- First reduction in a small dancing toy: it turns a motor's spin into the slow turn of a wheel, and must hold that wheel still when the power is off.
- Datum: the motor's front face, on its shaft axis; distances run away from the motor, in mm.
- Motor shaft: 1 mm, knurled to 1.12 over the crests, ends at 7.5. A bearing boss stands out to 0.8.
- Wheel: 20 straight teeth, module 0.4, pressure angle 20°, acetal. Its axis crosses at 5.93, 6.4 from the shaft axis; teeth 1.7 wide.
- Housing: a chamber of 3.15 radius from 1.15 to 10.2.
- Speed 12,000 rpm; torque 0.25 N·mm, 1.2 stalled; 2.5 N along the axis either way.
- Greased, indoors. 100,000 a year.

To hold the wheel, the thread must be flatter than friction. One start of module 0.4 on a pitch diameter of 4.8 mm climbs 1.26 mm a turn, which is 4.8°; greased plastic holds up to about 5.7° at a friction of 0.1. That diameter also fits the 6.4 mm centres: half of 8 + 4.8.

I mould it in PA6, which runs well on an acetal wheel. The body is 8.1 mm long, from 1.4 to 9.5, so it clears both the motor's boss and the end of the chamber.

A blind bore of 0.92 mm presses on to the knurl, 0.2 under its crests. It is 6.4 mm deep for 6.1 mm of shaft, so the shaft never bottoms. A small countersink starts the press straight. The thread is cut 0.09 mm thin for backlash, since moulded centres wander.

The part in CadQuery (millimetres):

```python
"""Worm. Along z from its closed end, which lies 9.5 from the motor's face, toward the motor; right-handed, with the groove on +x at z = 0.
WORM_Z and MOTOR_Z also run toward the motor, but from a zero that lies 13.1 from its face."""

import math
import cadquery as cq

def tan(angle):
    return math.tan(math.radians(angle))


WORM_FORM = (0.4, 20)
WORM_THIN = 0.09
WORM_MODULE = WORM_FORM[0]
WORM_PITCH_D, WORM_LEAD, WORM_Z = 4.8, math.pi * WORM_MODULE, (3.6, 11.7)  # one start, 4.8 degrees: it holds the pose
MOTOR_Z = 13.1
MOTOR_SHAFT_L = 7.5
WORM_BORE = 0.92  # 0.2 under the crests of the motor's knurl

length, pitch = WORM_Z[1] - WORM_Z[0], WORM_PITCH_D / 2
tip, root = pitch + WORM_MODULE, pitch - 1.25 * WORM_MODULE

def half_gap(r):
    return (WORM_LEAD / 2 + WORM_THIN) / 2 + (r - pitch) * tan(WORM_FORM[1])

groove = (
    cq.Workplane("XZ")
    .polyline([(root, -half_gap(root)), (tip + 0.1, -half_gap(tip + 0.1)), (tip + 0.1, half_gap(tip + 0.1)), (root, half_gap(root))])
    .close()
    .sweep(cq.Wire.makeHelix(WORM_LEAD, WORM_LEAD, pitch), isFrenet=True, transition="transformed", clean=False)
)

worm = (
    cq.Workplane("XY")
    .circle(tip)
    .extrude(length)
    .faces(">Z")
    .workplane()
    .cskHole(WORM_BORE, WORM_BORE + 0.4, 90, depth=MOTOR_SHAFT_L - MOTOR_Z + WORM_Z[1] + 0.3)
    .rotate((0, 0, 0), (0, 0, 1), 45)
)
for turn in range(-1, math.ceil(length / WORM_LEAD) + 1):
    worm = worm.cut(groove.translate((0, 0, turn * WORM_LEAD)), clean=False)

result = worm
```
